- Sets how fast trapped air escapes at the end of a cylinder's stroke. A fitter turns it from outside, and it must keep its setting.
- 12,000 a year.
- Datum: the cover's outer face, depths inward.
- The hole: 8 across to 10.5 deep; M5x0.5 thread to 16.5; 4.5 across to 19.5; then a sharp-edged 2.5 hole.
- Air enters from the side at 15.5 deep and leaves through the 2.5 hole.
- O-ring 5.5x1.5 seals in the 8 mm part.
- A pressed-in ring with a 6 mm bore has its inner face at 4 deep. It must stop the needle from coming out.
- Nothing may stand out of the face.
- Pressure: peaks of 22 bar.

The needle must shut the 2.5 hole, open it gradually and never leave the cover. I turn it from 303 stainless bar, so that rust can't seize its fine thread.

The tip is a cone from 1.5 to 3.0 over 4.5 mm. In the middle setting it leaves about 1.2 mm² open. It can go 1 mm in, where it closes on the edge of the hole, and 1 mm out, where its 7.9 body meets the ring. At 0.5 pitch that is four turns in all.

A groove 5.6 across squeezes the O-ring by 20%, which seals and also holds the setting by friction. A 5.6 crown reaches into the ring and carries a 3 mm hexagon socket; at its furthest out it is still 2 below the face. A relief behind the thread lets the tool run out.

The part in FreeCAD (millimetres):

```python
"""Cushion needle, in its middle setting.

z runs outward from the cover's outer face, so depths in the cover are negative.
"""

import math

import FreeCAD as App
import Part
from FreeCAD import Vector

EDGE = 0.3
RETAINER_Z = -4
NEEDLE_HEAD, NEEDLE_TOP, NEEDLE_KEY, NEEDLE_KEY_L = 5.6, -3, 3, 2.5
GLAND_D = 8
CHAMBER_L = 19.5
SEAT_D = 2.5
NEEDLE_THREAD = 5
NEEDLE_TRAVEL = 1
NEEDLE_GROOVE, NEEDLE_RELIEF = (5.6, -8, -6), (4.2, -10.5, -9)
NEEDLE_THREAD_END = -14.5


def stub(d, root, end, bevel=0.5):
    """Profile of a round step, from its chamfered end to its root."""
    return [(d - 2 * bevel, end), (d, end - bevel if end > root else end + bevel), (d, root)]


NEEDLE_TIP = [(SEAT_D - 1, NEEDLE_TRAVEL - CHAMBER_L - 3), (SEAT_D + 0.5, NEEDLE_TRAVEL - CHAMBER_L + 1.5),
              (SEAT_D + 0.5, NEEDLE_THREAD_END), *stub(NEEDLE_THREAD, NEEDLE_RELIEF[2], NEEDLE_THREAD_END, 0.4),
              (GLAND_D - 0.1, NEEDLE_RELIEF[2]), (GLAND_D - 0.1, RETAINER_Z - NEEDLE_TRAVEL)]
NEEDLE_CROWN = stub(NEEDLE_HEAD, RETAINER_Z - NEEDLE_TRAVEL, NEEDLE_TOP, EDGE)


def section(profile):
    """The face inside a closed profile, to revolve about z."""
    points = [Vector(d / 2, 0, z) for d, z in profile]
    return Part.Face(Part.makePolygon(points + points[:1]))


def to_axis(profile):
    """The face between a profile and the axis."""
    return section([(0, profile[0][1]), *profile, (0, profile[-1][1])])


def band(d, start, end, other_d):
    """The section of a groove or plain ring between two diameters."""
    return section([(d, start), (other_d, start), (other_d, end), (d, end)])


def turned(face):
    """The solid that a section sweeps in a full turn about z."""
    return face.revolve(Vector(0, 0, 0), Vector(0, 0, 1), 360)


needle = turned(to_axis(NEEDLE_TIP + NEEDLE_CROWN[::-1]))
for groove in NEEDLE_GROOVE, NEEDLE_RELIEF:
    needle = needle.cut(turned(band(*groove, GLAND_D)))

key_r = NEEDLE_KEY / 2 / math.cos(math.pi / 6)
corners = [Vector(key_r * math.cos(i * math.pi / 3), key_r * math.sin(i * math.pi / 3), NEEDLE_TOP)
           for i in range(6)]
key = Part.Face(Part.makePolygon(corners + corners[:1])).extrude(Vector(0, 0, -NEEDLE_KEY_L))
needle = needle.cut(key).removeSplitter()

result = needle
Part.show(result)
```
